This plate joins a printed finger mount to a bracket behind it. The datum is its top face, with x = 0, y = 0 under the finger.

On top sits the mount's foot, 25 × 25 mm and centred at x = 1, between two posts 14 mm wide that reach out to x = -16 and 19.4. It has four M2 screws on an 18 mm square and two round pilots, 3.7 mm across and 2 mm tall, at x = -11 and 13. A 4 mm air tube passes down at the origin and starts to lean 20° forward there. Underneath, the bracket's top face runs from x = -52 to -15.5 and is 32 mm wide, with two M5 threads at x = -24.5, y = ±11, for screws 12 mm long. They need at least 6 mm of thread. A 5 mm key must reach a bench bolt at x = -42.

A hand may push the mount with 100 N, up or sideways. Keep it light, as the rig is posted. We make ten a year.

The mount overhangs the bracket, so the plate works as a cantilever from the M5 screws. At 5.5 mm thick and 40 mm wide, an upward 100 N gives 2,450 N mm at those screws. The two 5.5 mm holes leave 29 mm of width, so the stress is about 17 MPa, which is small for 6061-T6. That thickness also leaves 6.5 mm of each M5 screw in the bracket.

Flat aluminium bar, milled from both sides, gives everything in two set-ups. The tube's hole is 10 mm, so that the leaning tube doesn't rub. The pilot seats are 4 mm across and 2.5 mm deep, so the foot bears on its face and not on the pilots' ends. The screws pass through 2.4 and 5.5 mm holes, and the bench key through 6.6 mm. Both faces have a 1.5 mm chamfer all round, because people handle the rig.

The model, in CadQuery:

```python
"""Platform."""

import cadquery as cq

FOOT_X = 1
FOOT_SCREWS = 18
PILOT_SPAN = 24
PILOT_SEAT_D = 4
PILOT_SEAT_DEPTH = 2.5
STAND_BACK = -52
PLATFORM_FRONT, PLATFORM_W, PLATFORM_T = 19, 40, 5.5
PLATFORM_CHAMFER, PLATFORM_CORNER_R = 1.5, 3
TUBE_HOLE_D = 10
CAP_SCREW_X, CAP_SCREW_Y = -24.5, 11
BENCH_HOLE_X, BENCH_HOLE_D = -42, 6.6  # for one M6 bolt of a laboratory breadboard; its key passes this plate and the bracket's upper arm
FOOT_SCREW = (2, 12, 4, 1.6)
CAP_SCREW = (5, 12, 8.5, 5)
CLEARANCE = {1.6: 1.8, 2: 2.4, 5: 5.5}
FOOT_HOLES = [(FOOT_X + i * FOOT_SCREWS / 2, j * FOOT_SCREWS / 2) for i in (-1, 1) for j in (-1, 1)]
PILOTS = [(FOOT_X + i * PILOT_SPAN / 2, 0) for i in (-1, 1)]
CAP_HOLES = [(CAP_SCREW_X, j * CAP_SCREW_Y) for j in (-1, 1)]

plate = (
    cq.Workplane("XY")
    .box(PLATFORM_FRONT - STAND_BACK, PLATFORM_W, PLATFORM_T, centered=(False, True, False))
    .translate((STAND_BACK, 0, -PLATFORM_T))
    .edges("|Z")
    .fillet(PLATFORM_CORNER_R)
    .faces("|Z")
    .edges()
    .chamfer(PLATFORM_CHAMFER)
)

result = (
    plate.faces(">Z")
    .workplane(origin=(0, 0, 0))
    .hole(TUBE_HOLE_D)
    .pushPoints(FOOT_HOLES)
    .hole(CLEARANCE[FOOT_SCREW[0]])
    .pushPoints(PILOTS)
    .hole(PILOT_SEAT_D, PILOT_SEAT_DEPTH)
    .pushPoints(CAP_HOLES)
    .hole(CLEARANCE[CAP_SCREW[0]])
    .pushPoints([(BENCH_HOLE_X, 0)])
    .hole(BENCH_HOLE_D)
)
```
